- The foot of a lit column on a robot's roof. It joins a clear sleeve to the roof and should glow with the column.
- All sizes are in mm about the column's axis.
- Sleeve: clear acrylic tube, 120 outside, its lower end bored to 114 for a depth of 7.
- Roof: 3 thick, with four 4.5 holes at radius 45, at 45 degrees and each quarter turn. It can be reached from below only. A gasket 0.7 thick lies on it.
- Four light bars, 12 across, rise from the roof at radius 47, at 0 degrees and each quarter turn, and run up the column.
- A pipe 32 across passes through the middle.
- Somebody may push the column's top sideways with 75 N, 135 above the roof.
- Wet with mist; 200 a year.

The sleeve is acrylic, so a base in the same material can be cemented to it with a tight, clear joint. Opal cast rod spreads the light of the bars where clear rod would show the screws.

It is turned as a flange, 120 mm across and 10 mm high, flush with the sleeve. A spigot of 113.9 mm centres the tube; it is 6 mm high, so the sleeve seats on the flange and not on the bottom of its bore. The middle is bored to 33 mm for the pipe. Four 12.2 mm holes pass the light bars and leave 3.8 mm of wall to the spigot's edge.

Screws come from below into M4 threads cut right through. The push gives 10 N m, or about 50 N on each of the two screws that pull hardest. Over 8 mm of thread that is around 1 MPa, so the acrylic needs no inserts.

The model, in build123d:

```python
"""Column base."""

import math
from build123d import *

CORNERS = (45, 135, 225, 315)  # bearings of the screws, in degrees
COLUMN_R = 60
SLEEVE_SEAT_R = 57
COLUMN_BASE_H = 10
COLUMN_SPIGOT = 6
LIGHT_R = 47
LIGHT_D = 12
COLUMN_BOLT_R = 45
PIPE_HOLE = 33


def sin(degrees):
    return math.sin(math.radians(degrees))


def cos(degrees):
    return math.cos(math.radians(degrees))


def polar(radius, bearing, across=0):
    """The point at that radius and bearing, shifted sideways by across."""
    return (radius * cos(bearing) - across * sin(bearing), radius * sin(bearing) + across * cos(bearing))


def outline(*corners):
    """A polygon through corners (x, y), or (x, y, radius) where it is rounded."""
    with BuildSketch() as sketch:
        Polygon(*[corner[:2] for corner in corners], align=None)
        for x, y, radius in [corner for corner in corners if len(corner) == 3]:
            fillet(sketch.vertices().sort_by_distance((x, y, 0))[0], radius)
    return sketch.sketch


def half_section(*corners):
    """An outline of (radius, height) corners, ready to be revolved about z."""
    return Plane.XZ * outline(*corners)


COLUMN_HOLES = [polar(COLUMN_BOLT_R, bearing) for bearing in CORNERS]
LIGHT_POINTS = [polar(LIGHT_R, bearing) for bearing in range(0, 360, 90)]


def column_end_profile(height):
    """From the outer face up: the flange, and the spigot in the sleeve."""
    spigot = SLEEVE_SEAT_R - 0.05
    return [(COLUMN_R - 0.5, 0), (COLUMN_R, 0.5), (COLUMN_R, height), (spigot, height), (spigot, height + COLUMN_SPIGOT - 0.5), (spigot - 0.5, height + COLUMN_SPIGOT)]


def column_end(height):
    with BuildPart() as disc:
        revolve(half_section((PIPE_HOLE / 2, 0), *column_end_profile(height), (PIPE_HOLE / 2, height + COLUMN_SPIGOT)), Axis.Z)
    return disc.part


with BuildPart() as base:
    add(column_end(COLUMN_BASE_H))
    with Locations(*LIGHT_POINTS):
        Hole(LIGHT_D / 2 + 0.1)
    with Locations(*COLUMN_HOLES):
        Hole(4 / 2)

result = base.part
```
